- What it does: passes a fingertip's press from a drone's roof to a small switch on the board below.
- Datum: top of the switch's plunger, z = 0, on its axis (mm).
- Plunger: 3.5 round with a chamfer of 0.15 on its top edge, travels 0.25 at 1.6 N. The switch's body ends at z −1.5.
- Roof: round hole of 9.6, its lower rim at z 4.9, outer surface at z 7.4. The button should end flush with it.
- The roof is put on after the button, and the height between switch and roof varies by a few tenths from one aircraft to the next.
- It must not fall out, rattle loose or hold the switch down.
- The top needs a power symbol that can't rub off.
- 200,000 a year.

With only 0.25 mm of travel, the button can't be located by the roof: a few tenths of scatter would hold the switch down. So it rides on the switch. A stem reaches 1.0 mm down the plunger in a bore of 3.45 mm, 0.05 mm under size. Less its lead-in of 0.2 mm and the plunger's chamfer of 0.15 mm, it grips over 0.65 mm. It ends 0.5 mm above the switch's body, more than the travel.

The cap is 9.2 mm across and leaves 0.2 mm all round in the hole. Below the roof a flange of 11.4 mm keeps the button in if the grip fails. It lies 0.5 mm under the rim, so the scatter never presses it.

ABS, injection moulded, gives stem, cap and flange in one piece. The cap is hollow with walls of about 1 mm, to avoid a sink mark on the visible top. The stem still risks one: its wall is 1.6 mm thick where it meets the top, which has only 1.3 mm. So the mould needs a fine spark-eroded texture on the top, to hide a shallow sink there. The power symbol is sunk 0.25 mm into that top, so there is no print to wear.

The model, in OpenSCAD:

```openscad
// Power button. Origin on top of the switch's plunger.

$fn = 96;

THIN = 1.0;  // the cap's side wall and the flange
DRAFT = 1.0;
BOSS_DRAFT = 0.8;
BUTTON_D = 9.2;
BUTTON_TOP = 48.2;
BUTTON_FLANGE_Z = 45.2;
BUTTON_STEM_D = 5.3;  // the stem is a cap on the switch's plunger
BUTTON_GRIP = 1.0;
FLIGHT_Z = 35.0;
FLIGHT_T = 0.8;
SWITCH_H = 5.0;
PLUNGER_D = 3.5;

base = FLIGHT_Z + FLIGHT_T + SWITCH_H;
top = BUTTON_TOP - base;
flange = BUTTON_FLANGE_Z - base;
ceiling = top - 1.3;  // underside of the cap
edge = 0.25;  // chamfer around the top
lead_in = 0.2;  // chamfer at the mouth of the plunger's bore

// Radius at a distance from the root, leaning in by draft.
function taper(d, distance, draft) = d / 2 - distance * tan(draft);

function polar(r, degrees) = [r * cos(degrees), r * sin(degrees)];

module symbol() {
    difference() {
        circle(d = 5.8);
        circle(d = 4.6);
        polygon([[0, 0], polar(5, 145), polar(5, 180), polar(5, 215)]);
    }
    translate([-3, -0.3])
        square([3.5, 0.6]);
}

module button() {
    flange_d = BUTTON_D + 2.2;
    cavity_d = BUTTON_D - 2 * THIN;
    stem_d = BUTTON_STEM_D + 0.2;
    grip_d = PLUNGER_D - 0.05;
    core_d = PLUNGER_D - 1;

    rotate_extrude()
        polygon([
            // cap
            [0, top],
            [taper(BUTTON_D, top - flange, BOSS_DRAFT) - edge, top],
            [taper(BUTTON_D, top - flange - edge, BOSS_DRAFT), top - edge],
            [BUTTON_D / 2, flange],
            // flange
            [taper(flange_d, THIN, BOSS_DRAFT), flange],
            [flange_d / 2, flange - THIN],
            // cavity around the stem
            [cavity_d / 2, flange - THIN],
            [taper(cavity_d, ceiling - flange + THIN, DRAFT), ceiling],
            // stem
            [taper(stem_d, top - 1 - ceiling, BOSS_DRAFT), ceiling],
            [taper(stem_d, top - 1 + BUTTON_GRIP, BOSS_DRAFT), -BUTTON_GRIP],
            // bore for the plunger
            [grip_d / 2 + lead_in, -BUTTON_GRIP],
            [grip_d / 2, -BUTTON_GRIP + lead_in],
            [grip_d / 2, 0],
            // hollow core
            [core_d / 2, 0],
            [taper(core_d, ceiling, DRAFT), ceiling],
            [0, ceiling]
        ]);
}

difference() {
    button();
    translate([0, 0, top - 0.25])
        linear_extrude(1.25)
            symbol();
}
```
